We need the outer skin for the shallow connection tub that sits between a home battery and its inverter. It forms the front, both sides and the rear corners. Heights count from the plane on which the tub is stacked.

- Footprint 540 x 350, corners R8, to match the cases below.
- The tub is 45 high; keep 0.5 free at top and bottom, so that skins never touch.
- A flat back plate, 470 wide and 1.2 thick, closes the rear in the same plane.
- The floor tray, 537.6 x 347.6 outside, stands inside the skin from 1 to 21.
- On each side two M4 screws pass at height 13, one 161 behind and one 126 ahead of the centre, into nuts further in.

Separate posts carry the weight. The tub stands outdoors in rain, and people handle it. We build 20,000 a year, with one skin each.

The skin carries no weight, so 1.2 mm DC01 steel is enough; it fills the space between tray and footprint exactly and welds well to both tray and back plate. I make front, sides and rear corners from one strip, which leaves the only upright joints at the back, 35 mm in from each corner. The strip is 44 high, which keeps the 0.5 at both edges.

Flat, it is about 1,290 mm long. A blanking tool of that length would be dear for so plain an outline, so a laser cuts strip and holes, and four bends at R8 finish it. The four holes are 5.5, which gives the M4 screws 0.75 all round to find the nuts behind. Coating follows once the tub is welded, so that the seams are covered too.

The laser leaves square edges. They would cut hands, and paint draws thin on them and lets rust start. So both rims of every cut, holes included, are broken by 0.25 before the strip is bent.

The model, in OpenSCAD:

```openscad
// Band wall.

$fn = 96;

WIDTH = 540;
DEPTH = 350;
CORNER_R = 8;
BAND_H = 45;
SEAM = 0.5;  // each wall stops this short of the stacking plane
CLEAR_M5 = 5.5;
SHEET = 1.2;
BACK_W = 470;
EDGE_Y = 161;  // rear screw on each side, behind the centre
TIE_SCREW_Z = 13;
BAND_SCREW_Y = -126;
EDGE_BREAK = 0.25;  // on both rims of every cut

// A rounded rectangle, larger by so much all round.
module rounded_rectangle(width, depth, r, by = 0) {
    offset(r = r + by)
        square([width - 2 * r, depth - 2 * r], center = true);
}

// A block on the footprint, larger by so much all round.
module block(from, to, by = 0) {
    translate([0, 0, from])
        linear_extrude(to - from)
            rounded_rectangle(WIDTH, DEPTH, CORNER_R, by);
}

// Half the section of a cut through the sheet, with both rims broken.
// The middle of the sheet is y = 0.
module cut_section(half) {
    land = SHEET / 2 - EDGE_BREAK;
    flare = half + SHEET - land;
    polygon([[0, -SHEET], [flare, -SHEET], [half, -land],
             [half, land], [flare, SHEET], [0, SHEET]]);
}

difference() {
    // outside, with its upper and lower rims broken
    hull() {
        block(SEAM, BAND_H - SEAM, -EDGE_BREAK);
        block(SEAM + EDGE_BREAK, BAND_H - SEAM - EDGE_BREAK);
    }

    // inside, with its rims broken by a 45 degree flare at each end
    block(0, BAND_H, -SHEET);
    for (top = [0, 1])
        translate([0, 0, top * BAND_H])
            mirror([0, 0, top])
                hull() {
                    block(-1, 0, SEAM + EDGE_BREAK - SHEET);
                    block(-1, SEAM + EDGE_BREAK, -SHEET);
                }

    // opening for the back plate
    translate([0, (DEPTH - SHEET) / 2, 0])
        linear_extrude(BAND_H)
            for (s = [0, 1])
                mirror([s, 0, 0])
                    cut_section(BACK_W / 2);

    // screw holes through both sides
    for (s = [-1, 1])
        for (y = [EDGE_Y, BAND_SCREW_Y])
            translate([s * (WIDTH - SHEET) / 2, y, TIE_SCREW_Z])
                rotate([0, 90, 0])
                    rotate_extrude()
                        cut_section(CLEAR_M5 / 2);
}
```
